Inside a buoy's sealed hood, the electronics are built up on the bench and then set on the deck as one unit; this part is its base and back. From the front left corner, with x to the right and y to the rear: two 2.5 mm aluminium side plates stand with outer faces at x = 0 and 218, 172.5 deep and 149.5 high at the rear. Deck studs, M4, rise at (-30, 20), (232, 20) and (198, 160). A 0.75 kg router lies flat on four M4 points, 172 x 112 apart, centred on (108, 79), and is 58 high with its sockets. A 0.38 kg charger, 154 x 80 and 30 deep, on four M4 points, 140 x 56 apart, and a 0.3 kg drying cassette, on points 170 apart, need upright places. A 32 mm square cable clip sits behind, centred at x = -4. All must hold at any tilt. Build rate: 20 a year.

Router flat, charger upright above it: that calls for an L. One laser-cut blank of 2.5 mm 5052, bent once, gives base and back without a joint, and the aluminium side plates can be welded on to stiffen the corner.

The back is 152 mm high, level with the side plates. The charger's four holes lie 80 and 136 mm up, so its lower edge is at 68 mm, clear of the router's sockets, which end at 60.5. The cassette hangs on the rear face from two holes 72 mm up, where it takes no room from the router.

The back runs 22 mm past the left side plate to carry the cable clip. Two feet reach outside the side plates to the front deck studs, where a nut can be turned with everything fitted; the third hole is behind the router. These holes are 5 mm, for some play on the M4 studs. The units' 4 mm holes take pressed-in studs, so no loose screw heads lie under the base.

The part in CadQuery (millimetres):

```python
"""Tray."""

import cadquery as cq

CLEAR = {2.5: 2.7, 3: 3.4, 4: 4.5, 5: 5.5, 6: 6.6, 8: 9}  # clearance holes
ALU_T = 2.5
STUD_D = 4
TRAY_W = 218
TRAY_DEPTH = 175
TRAY_H = 152
TRAY_FOOT_L, TRAY_EAR, TRAY_FOOT_R, TRAY_FOOT_DEPTH = 50, 22, 28, 40
TRAY_STUDS = [(-30, 20), (232, 20), (198, 160)]
ROUTER_AT = (108, 79)
ROUTER_STUDS = [(x, y) for x in (-86, 86) for y in (-56, 56)]
CHARGER_AT = (88, 108)
CHARGER_PITCH = 140
CHARGER_STUDS = [(x, y) for x in (-CHARGER_PITCH / 2, CHARGER_PITCH / 2) for y in (-28, 28)]
DESICCANT_AT = (118, 72)
DESICCANT_PITCH = 170
DESICCANT_STUDS = [(0, -DESICCANT_PITCH / 2), (0, DESICCANT_PITCH / 2)]
TRAY_BASE_HOLES = [(ROUTER_AT[0] + x, ROUTER_AT[1] + y) for x, y in ROUTER_STUDS]
TRAY_BACK_HOLES = [(CHARGER_AT[0] + x, CHARGER_AT[1] + y) for x, y in CHARGER_STUDS] + [(DESICCANT_AT[0] + y, DESICCANT_AT[1]) for _, y in DESICCANT_STUDS]

TRAY_BEND_Y = TRAY_DEPTH - 2 * ALU_T
TRAY_BASE = [(-TRAY_EAR, TRAY_BEND_Y), (-TRAY_EAR, TRAY_BEND_Y - 15), (-TRAY_FOOT_L, TRAY_FOOT_DEPTH), (-TRAY_FOOT_L, 0), (TRAY_W + TRAY_FOOT_R, 0),
             (TRAY_W + TRAY_FOOT_R, TRAY_FOOT_DEPTH), (TRAY_W, TRAY_FOOT_DEPTH), (TRAY_W, TRAY_BEND_Y)]

back = (
    cq.Workplane("YZ", origin=(-TRAY_EAR, 0, 0))
    .moveTo(TRAY_BEND_Y - 1, 0)
    .lineTo(TRAY_BEND_Y, 0)
    .tangentArcPoint((TRAY_DEPTH, 2 * ALU_T), relative=False)
    .lineTo(TRAY_DEPTH, TRAY_H)
    .lineTo(TRAY_DEPTH - ALU_T, TRAY_H)
    .lineTo(TRAY_DEPTH - ALU_T, 2 * ALU_T)
    .tangentArcPoint((TRAY_BEND_Y, ALU_T), relative=False)
    .lineTo(TRAY_BEND_Y - 1, ALU_T)
    .close()
    .extrude(TRAY_EAR + TRAY_W)
)

base = (
    cq.Workplane("XY")
    .polyline(TRAY_BASE)
    .close()
    .pushPoints(TRAY_STUDS)
    .circle((CLEAR[4] + 0.5) / 2)
    .pushPoints(TRAY_BASE_HOLES)
    .circle(STUD_D / 2)
    .extrude(ALU_T)
)

back_holes = (
    cq.Workplane("XZ", origin=(0, TRAY_DEPTH, 0))
    .pushPoints(TRAY_BACK_HOLES)
    .circle(STUD_D / 2)
    .extrude(ALU_T)
)

result = back.union(base).cut(back_holes)
```
